- Purpose: carries the incoming circuit breaker of a low-voltage panel, and the metering compartment beside it.
- Datum: x from the panel's left inner side, y rearward from the inside of its front sheet.
- Sides: 1346 mm apart; they hold the part's ends.
- Breaker: 52 kg, covering x 38 to 458 and y 8 to 228. Four M10 bolts at x 22 and 474, y 93 and 158, with nuts below.
- Support from below: five upright sheets at x 223, 448, 673, 898 and 1123, from y = 0 to 178, notched from y = 48 to 88 for wiring.
- Metering compartment: its rear wall stands on the part at y 218 to 220, right of the breaker.
- Wiring: a loom goes down through a grommet for a 24 mm hole, at x 698, y 93.
- Indoors, dry; lorry transport with the breaker fitted.
- 60 a year.

Most of the support is already there, so this can be plain sheet: 3 mm DC01, cut with its holes and folded once. It fills the 1346 mm between the sides and runs 228 mm back, to the breaker's rear face.

The breaker weighs 510 N, or 255 N on each pair of feet. The left pair is 22 mm from the panel's side and the right pair 26 mm from an upright sheet. In the 225 mm bay, the right pair gives 255 x 26 x 199/225 = 5.9 N m. Counting only the 178 mm above the upright sheets, less two 11 mm holes, 156 x 3²/6 = 234 mm³ gives 25 MPa.

The upright sheets end 50 mm short of the rear edge. A flange, 22 mm deep overall, is folded down there to stiffen this overhang, which carries the breaker's rear and the metering compartment's wall. Folding it down leaves the top flat.

The foot holes are 11 mm for M10. The 3 mm thickness also suits the loom's grommet.

The model, in CadQuery:

```python
"""Breaker shelf. On the part, x = 0 is midway between the panel's sides (673 from the brief's datum),
y = -858 is the front edge (the brief's y = 0), and z = 0 is the flat top.
The constants count x from 108 right of the brief's datum; taking off PANEL_X gives the part's x."""

import cadquery as cq

FRAME_T = 3
SKIN_T = 2
CLEAR = {4: 4.5, 5: 5.5, 6: 6.6, 8: 9, 10: 11, 12: 13.5, 16: 17.5}  # ISO 273 clearance holes
PANEL_X0, FEEDER_PITCH, FEEDERS = -110, 225, 6
PANEL_W = FEEDERS * FEEDER_PITCH
PANEL_X = PANEL_X0 + PANEL_W / 2
PANEL_Y0 = -860
PANEL_IN_W, PANEL_IN_Y = PANEL_W - 2 * SKIN_T, PANEL_Y0 + SKIN_T
ACB_X = (-70, 350)
ACB_Y = (-850, -630)
ACB_FEET = [(x, y) for x in (ACB_X[0] - 16, ACB_X[1] + 16) for y in (-765, -700)]
CONDUIT_HOLE = 24
FEEDER_LOOM_AT = (590, -765)


def make_breaker_shelf():
    r = FRAME_T  # inside bend radius
    outer = r + FRAME_T
    return (
        cq.Workplane("YZ")
        .moveTo(PANEL_IN_Y, 0)
        .hLineTo(ACB_Y[1] - outer)
        .tangentArcPoint((outer, -outer))
        .vLineTo(-22)
        .hLine(-FRAME_T)
        .vLineTo(-outer)
        .tangentArcPoint((-r, r))
        .hLineTo(PANEL_IN_Y)
        .close()
        .extrude(PANEL_IN_W / 2, both=True)
        .copyWorkplane(cq.Workplane("XY"))
        .pushPoints([(x - PANEL_X, y) for x, y in ACB_FEET])
        .hole(CLEAR[10])
        .pushPoints([(FEEDER_LOOM_AT[0] - PANEL_X, FEEDER_LOOM_AT[1])])
        .hole(CONDUIT_HOLE)
    )


result = make_breaker_shelf()
```
